The deck is the lowest level of a delivery robot's body and joins it to the chassis, passing about 170 N into four M5 threads at (±77, ±214). Coordinates are in mm from the robot's centre, with the front toward −y. Five are built a year, for dry indoor use.

It must fit a shell with inner faces at x = ±214, a bumper strip at y = −380, the tail at y = 289 and cut-off front corners. A 216 × 400 electronics plate sits in its middle at the same level. Side boards 4 mm thick come up from below at x = ±123, with 40 mm tabs at y = 0 and ±170. Ribs 4 mm thick start at y = −235, −35 and 165 along both sides, and 6 mm uprights stand at x = ±(100 to 106), front and rear. Two 35 mm scanners hang through at (±168, −135) on M3 screws 52 mm apart along y. A battery holder at (−168, 65) has M3 screws 96 mm apart along y. Sensor leads must pass at both ends.

Everything in the body locates from this board, so I want all its slots cut in one go. Laser-cut 6 mm birch plywood does that, glues well to the other boards, and needs no jig. The small screw holes are drilled afterwards, and the board is varnished, except in the slots and wherever else it is glued, since wood glue needs bare wood.

The central opening is 220 × 404 mm, which leaves 2 mm round the electronics plate. Slots are 0.3 mm wider than the boards they take. Those for the ribs and uprights are open at the deck's edge, so these boards slide in from outside; the side boards' tabs get closed slots.

The M5 screws have 6 mm holes, enough to take up the difference between a glued frame and a drilled chassis. The scanner holes are 36 mm. Two 16 mm holes at the rear and a 56 × 64 mm window at the front pass the leads, and the window also saves weight.

The part in FreeCAD (millimetres):

```python
"""Deck. Its underside is at z = 0; the shell's heights below count from the floor, 230 lower."""

import math
import FreeCAD as App
import Part
from FreeCAD import Vector

EDGE = 0.5
SKIN = 2  # sheet of the body's panels
SHELL_HALF = 216  # middle to a side panel
FACET_W = 40  # width of the corner facets, seen from the front
FACET_D = 42  # how far a corner facet runs back
PANEL_HALF = SHELL_HALF - FACET_W
HEM_Z = 230  # lower edge of sides and tail
NOSE_Y, NOSE_Z = -384, 212  # foremost point of the fixed shell: the chin's edge under the black panel
NOSE_LEAN = 2.5  # the front leans back
TAIL_Y, TAIL_LEAN = 292, 10.5  # the tail at the hem, and its forward lean
CHIN_SLOPE, CHIN_R, CHIN_ARC = 30, 3000, 2.2  # the chin tucks under, and is bowed across over +- this angle
CORNER_R = 30  # blend between chin and corner facets
STRIP_T = 4
FRONT_PROUD = 3  # the bumper's travel: it stands this far before chin and corners, so that a wall or a leg closes the strip first
STRIP_BACK = SKIN - FRONT_PROUD + STRIP_T
FAR = 900  # reach of trimming solids
PLY = 6
SLOT_PLAY = 0.3
TAB = 40
BASE_HALF = 125
BASE_T = 4
BASE_TABS = (-170, 0, 170)
FLANGE_HOLE_X = 77
DECK_BOLT_Y = 214
CLEAR = {3: 3.4, 4: 4.5, 5: 5.5}  # ISO 273 medium
DECK_OPENING = (220, 404)
DECK_CABLE_AT = (56, 268)
CABLE_HOLE = 16
DECK_WINDOW = (0, -254, 56, 64)  # x, y, width, length; it passes leads and saves weight
DECK_TOP = HEM_Z + PLY
RIB_T = 4
RIB_YS = (-235, -35, 165)
RIB_LAP = 183
FORMER_X = 100
NOSE_LAPS = (-343, -312)
TAIL_LAPS = (268, 216)
SCANNER_AT = (168, -135)
SCANNER_D = 35
SCANNER_EARS = 52
RESERVE_AT = (-168, 65)
RESERVE_EARS = 96
SIGNS = (1, -1)
X, Z = Vector(1, 0, 0), Vector(0, 0, 1)


def between(x0, x1, y0, y1):
    """A block as thick as the deck, over this rectangle."""
    (x0, x1), (y0, y1) = sorted((x0, x1)), sorted((y0, y1))
    return Part.makeBox(x1 - x0, y1 - y0, PLY, Vector(x0, y0, 0))


def centred(x, y, width, length, radius=0):
    """The same about a middle point, with rounded corners if a radius is given."""
    block = between(x - width / 2, x + width / 2, y - length / 2, y + length / 2)
    if radius:
        block = block.makeFillet(radius, [e for e in block.Edges if e.BoundBox.ZLength > PLY / 2])
    return block


def hole(x, y, radius):
    return Part.makeCylinder(radius, PLY, Vector(x, y, 0))


def meet(*planes):
    """The point common to three planes, each given by its normal and its distance from the origin."""
    (a, i), (b, j), (c, k) = planes
    return (b.cross(c) * i + c.cross(a) * j + a.cross(b) * k) * (1 / a.dot(b.cross(c)))


SCANNER_HOLES = [(s * SCANNER_AT[0], SCANNER_AT[1] + t * SCANNER_EARS / 2) for s in SIGNS for t in SIGNS]
RESERVE_HOLES = [(RESERVE_AT[0], RESERVE_AT[1] + s * RESERVE_EARS / 2) for s in SIGNS]


def deck_outline():
    """The section of the room inside the shell, less the room of the contact strip."""
    lean, tail_lean = math.radians(NOSE_LEAN), math.radians(TAIL_LEAN)
    side = SHELL_HALF - SKIN
    front = NOSE_Y + STRIP_BACK / math.cos(lean) + (DECK_TOP - NOSE_Z) * math.tan(lean)
    tail = TAIL_Y - SKIN / math.cos(tail_lean) - PLY * math.tan(tail_lean)

    # inner faces of the right corner facet and of the chin beside its bow
    back = Vector(-FACET_D, FACET_W, 0).normalize()
    facet_lean = math.atan(math.tan(lean) * back.y)
    facet = back * math.cos(facet_lean) - Z * math.sin(facet_lean)
    facet_at = facet.dot(Vector(PANEL_HALF, NOSE_Y, NOSE_Z)) + SKIN
    slope, turn = math.radians(CHIN_SLOPE), math.radians(CHIN_ARC)
    inward = Vector(0, math.cos(slope), math.sin(slope))
    chin = inward * math.cos(turn) - X * math.sin(turn)
    chin_at = chin.dot(Vector(0, NOSE_Y, NOSE_Z) + inward * CHIN_R) - CHIN_R + SKIN

    # the blend between them is a slanting cylinder, cut level into an ellipse
    axis = chin.cross(facet).normalize()
    centre = meet((chin, chin_at + CORNER_R), (facet, facet_at + CORNER_R), (Z, HEM_Z + SLOT_PLAY))  # the chin begins to tuck in here
    centre.z = 0
    along = Vector(-axis.x, -axis.y, 0).normalize()
    blend = Part.Ellipse(centre + along * (CORNER_R / axis.z), centre + along.cross(Z) * CORNER_R, centre)

    def leaving(start, heading):
        """Where a level line leaves the blend's ellipse."""
        a, b = heading.cross(axis), (start - centre).cross(axis)
        root = math.sqrt(a.dot(b) ** 2 - a.dot(a) * (b.dot(b) - CORNER_R ** 2))
        return start + heading * ((root - a.dot(b)) / a.dot(a))

    corner = meet((facet, facet_at), (X, side), (Z, DECK_TOP))
    corner.z = 0
    facet_end = leaving(corner, Z.cross(back))
    front_end = leaving(Vector(0, front, 0), X)
    arc = Part.ArcOfEllipse(blend, blend.parameter(facet_end), blend.parameter(front_end)).toShape()

    right = [facet_end, corner, Vector(side, tail, 0)]
    left = [Vector(-p.x, p.y, 0) for p in reversed(right)]
    edges = [Part.LineSegment(Vector(-front_end.x, front, 0), front_end).toShape(), arc]
    edges += Part.makePolygon(right + left).Edges
    edges.append(arc.mirror(Vector(0, 0, 0), X))
    return Part.Face(Part.Wire(edges))


def lap_slots(nose_lap, tail_lap):
    """The open slots in the deck's edge that take the ribs and the uprights."""
    near, far = FORMER_X - SLOT_PLAY / 2, FORMER_X + PLY + SLOT_PLAY / 2
    slots = []
    for s in SIGNS:
        for y in RIB_YS:
            slots.append(between(s * RIB_LAP, s * FAR, y - SLOT_PLAY / 2, y + RIB_T + SLOT_PLAY / 2))
        slots.append(between(s * near, s * far, -FAR, nose_lap))
        slots.append(between(s * near, s * far, tail_lap, FAR))
    return slots


deck = deck_outline().extrude(Vector(0, 0, PLY))

cuts = [centred(0, 0, *DECK_OPENING, 6), centred(*DECK_WINDOW, 10)]
cuts += lap_slots(NOSE_LAPS[0], TAIL_LAPS[0])
cuts += [centred(s * (BASE_HALF - BASE_T / 2), y, BASE_T + SLOT_PLAY, TAB + SLOT_PLAY) for s in SIGNS for y in BASE_TABS]
cuts += [hole(s * FLANGE_HOLE_X, t * DECK_BOLT_Y, CLEAR[5] / 2 + 0.25) for s in SIGNS for t in SIGNS]
cuts += [hole(s * DECK_CABLE_AT[0], DECK_CABLE_AT[1], CABLE_HOLE / 2) for s in SIGNS]
cuts += [hole(s * SCANNER_AT[0], SCANNER_AT[1], SCANNER_D / 2 + EDGE) for s in SIGNS]
cuts += [hole(x, y, CLEAR[3] / 2) for x, y in SCANNER_HOLES + RESERVE_HOLES]

result = deck.cut(cuts)
Part.show(result)
```
